Closes the back of a mains-powered bench supply and carries its mains inlet and fan. Seen from outside, origin in the middle, mm.

1. It stands on the floor and carries the roof, 114 above; side walls are 294 apart, inner corners radius 3.
2. Mains inlet: body 27.1 × 31.6 at (-95, 32), M3 screws 20 to each side. Pushing the cord in takes 50 N.
3. Fan, blowing out: 60 square, bore 57, at (-30, 10), M4 screws on a 50 square.
4. Fresh air enters on the other side, x 30 to 120: at least 2,000 mm² open.
5. No opening wider than 4.
6. Corner angles are fixed by M3 at (±135, ±24), with nuts inside.
7. Two M4 earth points at (-116, 10) and (-116, -8), for ring terminals inside.
8. Room air, 0 to 40 °C; 400 a year.

The plate has to be an earthed face, a fan guard and a prop for the roof. A flat 2 mm sheet of aluminium 5052-H32 does all three, and the laser cuts the guard into it, so no separate grille is bought. It is 293 × 114 mm, with 0.5 mm free at each side.

All air openings are slots 3.5 mm wide at 6 mm pitch, with 2.5 mm bars. Nine slots over the fan follow its bore, from 31 to 57 mm long, and open 57% of it. Thirteen slots of 50 mm on the intake side give 2,240 mm².

The slots also set the strength. With 50 N on the inlet and the angles 270 mm apart, the section across a 56 mm fan slot sees 1,267 / 38.7 = 33 MPa, or 100 MPa in the strip above it alone, about half of yield.

Holes of 3 and 4 mm take pressed-in studs for the angles and earth terminals. The inlet's screws have 3.4 mm holes, the fan's 4.5 mm.

CAD program (CadQuery, mm):

```python
"""Rear plate."""

import math
import cadquery as cq

WIDTH = 300
HEIGHT = 120
WALL = 3
BEND_R = 3
M3_CLEAR, M4_CLEAR = 3.4, 4.5
PLATE_T, PLATE_PLAY = 2, 0.5
PLATE_W, PLATE_H, PLATE_R = WIDTH - 2 * (WALL + PLATE_PLAY), HEIGHT - 2 * WALL, BEND_R
BRACKET_HOLE_AT = 12
BRACKET_STUD_Y = (-24, 24)
BRACKET_STUDS = [(side * (WIDTH / 2 - WALL - BRACKET_HOLE_AT), y) for side in (-1, 1) for y in BRACKET_STUD_Y]
REAR_EARTHS = [(-116, 10), (-116, -8)]
INLET_AT, INLET_CUT, INLET_SCREW_X = (-95, 32), (27.5, 32), (-20, 20)
FAN_AT = (-30, 10)
FAN_PITCH = 50
FAN_BORE = 57
INLET_SCREWS = [(INLET_AT[0] + x, INLET_AT[1]) for x in INLET_SCREW_X]
FAN_SCREWS = [(FAN_AT[0] + i * FAN_PITCH / 2, FAN_AT[1] + j * FAN_PITCH / 2) for i in (-1, 1) for j in (-1, 1)]
VENT_W, VENT_PITCH, VENT_L, VENT_AT = 3.5, 6, 50, (75, 10)
REAR_VENTS = [(FAN_AT[0] + n * VENT_PITCH, FAN_AT[1], round(2 * math.sqrt((FAN_BORE / 2) ** 2 - (n * VENT_PITCH) ** 2))) for n in range(-4, 5)]
REAR_VENTS += [(VENT_AT[0] + n * VENT_PITCH, VENT_AT[1], VENT_L) for n in range(-6, 7)]


# IEC 60320 C14
inlet = (
    cq.Workplane("XY")
    .center(*INLET_AT)
    .rect(*INLET_CUT)
    .extrude(PLATE_T)
    .edges("|Z")
    .fillet(2)
)

plate = (
    cq.Workplane("XY")
    .rect(PLATE_W, PLATE_H)
    .extrude(PLATE_T)
    .edges("|Z")
    .fillet(PLATE_R)
    .cut(inlet)
    .faces(">Z")
    .workplane(origin=(0, 0, 0))
    .pushPoints(BRACKET_STUDS)
    .hole(3)
    .pushPoints(REAR_EARTHS)
    .hole(4)
    .pushPoints(INLET_SCREWS)
    .hole(M3_CLEAR)
    .pushPoints(FAN_SCREWS)
    .hole(M4_CLEAR)
)

for x, y, length in REAR_VENTS:
    plate = plate.pushPoints([(x, y)]).slot2D(length, VENT_W, 90).cutThruAll()

result = plate
```
